A clamping arm on a hose coupling needs something to turn on. Measure everything from the arm's mid-plane.

The arm is 10.5 mm wide with a 5.7 mm hole. It turns between two ears of glass-filled polypropylene, with holes of 5.45 to 5.55 mm. Each ear is hollow: its cheeks run from 5.5 to 10.4 mm and from 13.6 to 17.3 mm on either side. The plastic recovers from about 1.2% of stretch round the hole, no more.

The arm loads the middle with 1.91 kN, and we want a margin of 1.5 on yield. The piece must stay put in the ears and stand out by less than 0.5 mm, since hands pass there. It sits outdoors in water and fertiliser. We use 100,000 a year.

Bending decides the steel. Half the load, 954 N, acts 5.3 mm from the middle of the inner cheek, and a 5.51 mm pin has a section modulus of 16.4 mm³. That gives 308 MPa. Cold-drawn 304 wire yields at 500 MPa, a margin of 1.6; annealed 304 would bend.

The diameter of 5.51 mm suits the plastic. In the smallest hole it is 0.06 mm tight, a stretch of 1.1%. In the largest it is slightly loose, so the smooth shank cannot be trusted to hold itself: a knurl is rolled on one end afterwards, to bite into one ear. In the arm's hole 0.19 mm of play lets it turn.

At 35 mm long, the pin stands about 0.2 mm out of each ear. Chamfers of 0.3 mm lead it into the holes and leave no sharp rim. Cutting from wire and sizing in a header suits such a plain shape.

CAD program (OpenSCAD, mm):

```openscad
// Pivot pin.

$fn = 96;

BLOCK_W = 35;
PIN_HOLE = 5.5;
PIN_INTERFERENCE = 0.01;
PIN_CHAMFER = 0.3;
PIN_D = PIN_HOLE + PIN_INTERFERENCE;

hull() {
    cylinder(h = BLOCK_W - 2 * PIN_CHAMFER, d = PIN_D, center = true);
    cylinder(h = BLOCK_W, d = PIN_D - 2 * PIN_CHAMFER, center = true);
}
```
